A robot's wrist is driven from its elbow by a tube with a second shaft turning inside it. Design the tube. Distances are from the floor of the wrist gear's socket.

- Front: socket 30 mm in bore and 30 deep, with a 4 × 4 × 16 key centred at 19.
- A plastic guide ring, 33 mm in bore, from 58.5 to 64.5. It holds the tube's front end up until the socket is on.
- A seal lip on 32 mm diameter at 624 to 631; a passage of 36 mm bore, turning at another speed, from 640 to 730.
- Rear: ball bearing, 30 mm bore, at 741 to 750; spacer to 753; gear, 30 mm bore, to 776, with a like key centred at 766; then a 30 mm circlip.
- Inside: a solid shaft up to 18 mm thick, steadied by a 21 mm bearing at 381 that enters from the rear. A seal, 24 mm outside and 4 wide, closes the rear end.
- Another gear may come as near as 785.

12.5 N m at worst, 2,400 rpm. 300 a year.

Whirling, more than torque, sets this tube's section. I take 42CrMo4 precision tube, finished to 32 mm outside and 21 inside. With the shaft's weight in it, it whirls at roughly 7,000 rpm over the 720 mm from socket to rear bearing, nearly three times its speed. Torsion is only about 3 MPa in the 30 mm ends, keyways aside. The outside still clears the 36 mm passage by 2 mm all round, and the guide ring by 0.5 mm.

The 21 mm bore runs almost the full length, because the middle bearing has to slide in from the rear. A drawn bore can be a tenth of a millimetre out, so the tube is bought tighter and honed to 21 H7. At that end it opens to 24 mm for the seal, 4 mm deep.

Both ends are turned to 30 mm for gear, bearing and socket, and the 32 mm between them forms the bearing's shoulder and the seal's track. A lip would leak on the drawn skin, so the tube is bought thicker and ground to 32 mm. The front has a 2 mm lead-in to find its socket. Keyways 2.5 mm deep are milled at 19 and 766. The tube is 780 mm long and ends 5 mm behind its own gear, 4 mm short of the next one.

The model, in CadQuery:

```python
"""Drive tube. Its z runs back from the wrist's centre; the socket's floor, from which the brief measures, is at z = 95."""

import cadquery as cq

LEAD = 0.5
NOSE = 2  # a longer lead-in at its start
PLAY = 0.04
KEY_4_WIDTH, KEY_4_LENGTH, KEY_4_SHAFT_DEPTH = 4, 16, 2.5  # DIN 6885 A
CLIP_30_GROOVE, CLIP_30_SLOT = 28.6, 1.6  # DIN 471
B6801_OUTSIDE = 21
B6906_BORE = 30
SEAL_18_OUTSIDE, SEAL_18_WIDTH = 24, 4
SEAL_32_BORE = 32
CASE_STATION = 795
J5_PLANE = 62
FACE_WIDTH = 14
J4_BEARING_AT = 41
TUBE_SOCKET = (95, 125)
TUBE_CLIP = CASE_STATION + J5_PLANE + FACE_WIDTH
TUBE_END = TUBE_CLIP + 5  # its seal stays on the centre shaft's land, and its end clear of the shaft gear, wherever that shaft floats
TUBE_KEYS_AT = (TUBE_SOCKET[1] - 11, TUBE_CLIP - 10)

start = TUBE_SOCKET[0] + 1
socket_end = TUBE_SOCKET[1] + 0.5
land_end = CASE_STATION + J4_BEARING_AT
seal_start = TUBE_END - SEAL_18_WIDTH

socket_r = (B6906_BORE - PLAY) / 2
land_r = SEAL_32_BORE / 2
bearing_r = B6906_BORE / 2
bore_r = B6801_OUTSIDE / 2
seal_r = SEAL_18_OUTSIDE / 2

# Outside and bore (radius, z), with a lead-in on each outer edge
outside = [
    (socket_r - NOSE, start),
    (socket_r, start + NOSE),
    (socket_r, socket_end),
    (land_r - LEAD, socket_end),
    (land_r, socket_end + LEAD),
    (land_r, land_end - LEAD),
    (land_r - LEAD, land_end),
    (bearing_r, land_end),
    (bearing_r, TUBE_END - LEAD),
    (bearing_r - LEAD, TUBE_END),
]
bore = [
    (bore_r + LEAD, start),
    (bore_r, start + LEAD),
    (bore_r, seal_start - LEAD),
    (bore_r + LEAD, seal_start),
    (seal_r, seal_start),
    (seal_r, TUBE_END - LEAD),
    (seal_r + LEAD, TUBE_END),
]
# The land's lead-in already ends on the bearing seat's radius + LEAD or on the seat itself
outside = [p for k, p in enumerate(outside) if k == 0 or p != outside[k - 1]]

tube = cq.Workplane("XZ").polyline(outside + bore[::-1]).close().revolve(360, (0, 0), (0, 1))

groove = (
    cq.Workplane("XY", origin=(0, 0, TUBE_CLIP))
    .circle(CLIP_30_GROOVE)
    .circle(CLIP_30_GROOVE / 2)
    .extrude(CLIP_30_SLOT)
)
tube = tube.cut(groove)

# Keyways milled from +x, round at both ends
keyways = (
    cq.Workplane("YZ")
    .workplane(offset=B6906_BORE / 2 - KEY_4_SHAFT_DEPTH)
    .pushPoints([(0, middle) for middle in TUBE_KEYS_AT])
    .slot2D(KEY_4_LENGTH, KEY_4_WIDTH, 90)
    .extrude(KEY_4_SHAFT_DEPTH + 1)
)

result = tube.cut(keyways)
```
